Design the lower rear skin of an indoor robot, 522 mm wide, from 29 to 239 mm above the floor; 350 a year. Measured from the seam, where it meets the side skirt on the right and the scanning tower's foot on the left, and from the robot's middle, the rear face lies about 120 mm back, crowned to R 2,000 with corners near R 100. Two 75 mm casters swivel 60 mm back and 184 mm to each side, and their wheels sweep a radius of 60 mm. Two level M4 screws, 41 mm either side of the middle and 41 mm above the floor, must be reached from behind, and a service panel in the left corner needs an opening of about 90 × 50 mm centred near 170 mm up. Two upright pins on the frame, about 135 mm either side, locate the skirt. It must bear kicks and a 70 N push.

Two caster wheels decide the lower corners. Each sweeps 60 mm from its swivel, but the rounded skin passes at most 46 mm away, so the wheels would strike it. I cut an arch in each corner, about 165 mm wide at the bottom edge, where it runs out through the seam, and 108 mm at the top, which lies 77 mm above the floor, just over the 75 mm wheel.

The skirt is one thermoformed piece of 3 mm blue ABS, affordable at 350 a year, with large corner radii that form evenly. A router then cuts the arches and the other openings: a 96 × 52 mm hatch opening in the left corner, and two 16 × 10 mm holes in the tucked-in edge. These let an M4 head and a straight driver through. The inner face stays plain for bonded fixings to the pins and screws.

The model, in FreeCAD:

```python
"""Rear skirt. x runs back from the robot's origin, with the seam at x = 171; z = 0 lies 15 mm above the floor."""

import math
import FreeCAD as App
import Part
from FreeCAD import Vector

WALL = 3  # thermoformed covers
SEAM = 1.2  # gap between two covers
NOSE = 288  # from the origin to the rear end, where the inset is 0
CROWN = 2000  # radius of the end in plan
CORNER = 100
TAPER = 3  # the flanks close in from the rear seam, degrees
RUN_OUT = 120  # the forming tool runs on to here
HALF = 255  # half the width at the rear seam
SEAM_X = 171
SKIRT_Z = (14, 224)
SKIRT_LINE = [(24, 2), (12, 16), (0, 38), (-6, 68), (-6, 105), (-2.5, 170), (2, 224), (3.5, 240)]  # inset, z
ARCH_AT, ARCH_TURN, ARCH = (185, 150), 45, (184, 108, 62)  # width below, width above, top
HATCH = (96, 52)
HATCH_Z = 154
HATCH_TURN = -39
TAIL_SCREWS = [(-41, 26), (41, 26)]
TAIL_HOLE = (16, 10)


def sin(angle):
    return math.sin(math.radians(angle))


def cos(angle):
    return math.cos(math.radians(angle))


def tan(angle):
    return math.tan(math.radians(angle))


def across(x):
    """Sketch plane with y and z, looking toward +x."""
    return App.Placement(Vector(x, 0, 0), App.Rotation(Vector(1, 1, 1), 120))


def oblong(centre, size, radius):
    """Corners of a rectangle, each with its radius."""
    x, y = centre
    dx, dy = size[0] / 2, size[1] / 2
    return [(x - dx, y - dy, radius), (x + dx, y - dy, radius), (x + dx, y + dy, radius), (x - dx, y + dy, radius)]


def prism(plane, corners, depth):
    """A polygon sunk to a depth below the plane; a corner's third number is its own radius."""
    points = [Vector(x, y, 0) for x, y, r in corners]
    body = Part.Face(Part.makePolygon(points + points[:1])).extrude(Vector(0, 0, -depth))
    for x, y, r in corners:
        if r:
            middle = Vector(x, y, -depth / 2)
            body = body.makeFillet(r, [e for e in body.Edges if e.CenterOfMass.distanceToPoint(middle) < 0.001])
    return body.transformed(plane.toMatrix())


def flank_y(x, half=HALF):
    return half - (x - SEAM_X) * tan(TAPER)


def end_plan(z, nose, half, corner):
    """Plan of the rear of the body: a crowned end, two round corners and tapering flanks."""
    crown_x = nose - CROWN
    # centre of the round corner, tangent to the flank and the crowned end
    x = nose
    for _ in range(10):
        y = flank_y(x, half) - corner / cos(TAPER)
        x = crown_x + math.sqrt((CROWN - corner) ** 2 - y**2)
    end_angle = math.degrees(math.atan2(y, x - crown_x))
    flank_angle = 90 - TAPER
    mid_angle = (end_angle + flank_angle) / 2

    def on_corner(angle, side):
        return Vector(x + corner * cos(angle), side * (y + corner * sin(angle)), z)

    end_l, mid_l, flank_l = [on_corner(a, 1) for a in (end_angle, mid_angle, flank_angle)]
    end_r, mid_r, flank_r = [on_corner(a, -1) for a in (end_angle, mid_angle, flank_angle)]
    wide = flank_y(RUN_OUT, half)
    far_l, far_r = Vector(RUN_OUT, wide, z), Vector(RUN_OUT, -wide, z)
    return Part.Wire([
        Part.Arc(end_r, Vector(nose, 0, z), end_l).toShape(),
        Part.Arc(end_l, mid_l, flank_l).toShape(),
        Part.LineSegment(flank_l, far_l).toShape(),
        Part.LineSegment(far_l, far_r).toShape(),
        Part.LineSegment(far_r, flank_r).toShape(),
        Part.Arc(flank_r, mid_r, end_r).toShape(),
    ])


def stations(line, wall, count):
    """Points along a smooth line, moved inward by wall."""
    curve = Part.BSplineCurve()
    curve.interpolate([Vector(inset, z, 0) for inset, z in line])
    edge = curve.toShape()
    length = curve.length()
    spots = []
    for k in range(count):
        u = curve.parameterAtDistance(length * k / (count - 1), curve.FirstParameter)
        p, t = curve.value(u), edge.tangentAt(u)
        spots.append((p.x + wall * t.y, p.y - wall * t.x))
    return spots


def skirt_body(wall=0):
    plans = [end_plan(z, NOSE - inset, HALF - inset, CORNER - (inset + wall) / 2)
             for inset, z in stations(SKIRT_LINE, wall, 9)]
    return Part.makeLoft(plans, True, False, False, 8)


BEHIND = (SEAM_X + SEAM / 2, 400)


def corner_plane(turn):
    """Looks at a rear corner of the skirt from outside."""
    origin = Vector(ARCH_AT[0] + 130 * cos(turn), math.copysign(ARCH_AT[1], turn) + 130 * sin(turn), 0)
    return App.Placement(origin, App.Rotation(Vector(0, 0, 1), turn)) * across(0)


def rear_skirt():
    # the skin between two bodies, sawn to limits
    limits = Part.makeBox(BEHIND[1] - BEHIND[0], 1800, SKIRT_Z[1] - SKIRT_Z[0], Vector(BEHIND[0], -900, SKIRT_Z[0]))
    skin = skirt_body().common(limits).cut(skirt_body(WALL))

    below, above, top = ARCH
    arch = [(-below / 2 - 12, -4, 0), (below / 2 + 12, -4, 0), (above / 2, top, 30), (-above / 2, top, 30)]
    cuts = [
        prism(corner_plane(ARCH_TURN), arch, 110),  # right caster arch
        prism(corner_plane(-ARCH_TURN), arch, 110),  # left caster arch
        prism(corner_plane(HATCH_TURN), oblong((0, HATCH_Z), HATCH, 7), 70),  # hatch opening
    ]
    for centre in TAIL_SCREWS:
        cuts.append(prism(across(320), oblong(centre, TAIL_HOLE, 4), 80))
    for opening in cuts:
        skin = skin.cut(opening)
    return skin


result = rear_skirt()
Part.show(result)
```
